Between the servo that turns a robot's head and the servo that nods it stands one part, the neck. It is visible, turns ±80° and must hide the cables.

Datum: the turning servo's horn, its face at z = 0, its axis x = y = 0.
- Horn: 20 mm across, four M2.5 threads on a 14 mm circle.
- Nodding servo: its axis runs along x at z = 110. The body fills x = ±20, y = ±10.7, z = 70 to 121. Its back, at x = −20, has M3 threads at y = ±7.5, z = 75 and 103.
- The chest's skin lies at z = 22 to 25, with a 36 mm hole round the neck.
- The head is screwed to the nodding servo's horn, at x = 24. Its underside lies at z = 30, with a slot round the neck that runs along y and is 34 mm wide.
- Several thin cables come from the front (−y), inside the chest, and go up into the head.
- Load: a head of 1.5 kg, and 3.4 N m of peak torque from either servo.

100 a year.

The part is a tube below and a one-sided bracket above, with a cable way inside. Printed in PA12 it comes in one piece, without a mould that a hundred a year would not repay; it is painted to match the head.

The tube is 30 mm outside, which leaves 3 mm all round in the chest's hole and 2 mm on each side in the head's slot, with a 3.5 mm wall. A 4.5 mm floor takes the four horn screws, driven down the open bore. The cable slot, 15 × 13 mm, ends at z = 21, just under the chest's skin, so no cable shows.

Above, a cheek 7 mm thick and 24 mm wide stands behind the nodding servo and takes its four M3 screws. The servo's other side stays free for the head.

The cheek is weakest at its lower pair of holes. There the nodding servo's 3.4 N m bends it with about 8 MPa. The turning servo's 3.4 N m twists the full section with about 11 MPa. PA12 bears both. A sloping foot carries the cheek's load into the tube.

The model, in FreeCAD:

```python
"""Neck post. The origin lies on the nodding servo's axis, so the turning servo's horn has its face at z = -110."""

import math

import FreeCAD as App
import Part
from FreeCAD import Vector

BOTH = (-1, 1)
CLEAR = {2: 2.4, 2.5: 2.9, 3: 3.4, 4: 4.5, 5: 5.5, 6: 6.6, 8: 9, 10: 11}
SHELF_Z = 1772
SHELF = (100, 12)
SERVO, SERVO_AXIS, HORN_T, HORN_PCD, SERVO_HOLES = (21.4, 51, 40), 11, 4, 14, [(i * 7.5, y) for i in BOTH for y in (7, 35)]  # bus servo
HEAD_Z = 1938
NECK_D = 30
X = Vector(1, 0, 0)
Y = Vector(0, 1, 0)
Z = Vector(0, 0, 1)


def half_section(points):
    """The half section of a turned piece from (diameter, z) or (diameter, z, chamfer)."""
    spots, line = [Vector(p[0] / 2, 0, p[1]) for p in points], []
    for k, (point, spot) in enumerate(zip(points, spots)):
        beside = (spots[k - 1], spots[(k + 1) % len(spots)])
        line += [spot + (other - spot).normalize() * point[2] for other in beside] if len(point) > 2 else [spot]
    return Part.Face(Part.makePolygon(line + line[:1]))


def turned(points):
    """A plain turned piece."""
    return half_section(points).revolve(Vector(0, 0, 0), Z, 360)


NECK_FOOT = SHELF_Z + SHELF[1] + SERVO[2] + HORN_T - HEAD_Z
CHEEK_T, HORN_SEAT = 7, 4.5

back, under = -SERVO[2] / 2, SERVO_AXIS - SERVO[1] - 1
post = turned([(0, NECK_FOOT), (NECK_D, NECK_FOOT, 0.5), (NECK_D, under - 8), (NECK_D - 7, under - 8), (NECK_D - 7, NECK_FOOT + HORN_SEAT), (0, NECK_FOOT + HORN_SEAT)])

outline = [(back - CHEEK_T, 6), (back - CHEEK_T, under - 8), (-13, under - 20), (-13, under - 4), (back, under), (back, 6)]
cheek = Part.Face(Part.makePolygon([Vector(x, -12, z) for x, z in outline + outline[:1]])).extrude(Y * 24)
part = post.fuse(cheek).removeSplitter()

seat = NECK_FOOT + HORN_SEAT
cuts = [Part.makeCylinder(NECK_D / 2 - 3.5, 70 - HORN_SEAT, Vector(0, 0, seat))]
for k in range(4):
    angle = math.radians(45 + 90 * k)
    spot = Vector(HORN_PCD / 2 * math.cos(angle), HORN_PCD / 2 * math.sin(angle), seat)
    cuts.append(Part.makeCylinder(CLEAR[2.5] / 2, HORN_SEAT, spot, -Z))

# cable way
r, low, high = 13 / 2, seat + 9 - (15 - 13) / 2, seat + 9 + (15 - 13) / 2
slot = Part.Wire([
    Part.LineSegment(Vector(r, 0, low), Vector(r, 0, high)).toShape(),
    Part.Arc(Vector(r, 0, high), Vector(0, 0, high + r), Vector(-r, 0, high)).toShape(),
    Part.LineSegment(Vector(-r, 0, high), Vector(-r, 0, low)).toShape(),
    Part.Arc(Vector(-r, 0, low), Vector(0, 0, low - r), Vector(r, 0, low)).toShape(),
])
cuts.append(Part.Face(slot).extrude(Y * -NECK_D))

for x, y in SERVO_HOLES:
    cuts.append(Part.makeCylinder(CLEAR[3] / 2, CHEEK_T + 1, Vector(back, -x, -y), -X))

for tool in cuts:
    part = part.cut(tool)

result = part.removeSplitter()
Part.show(result)
```
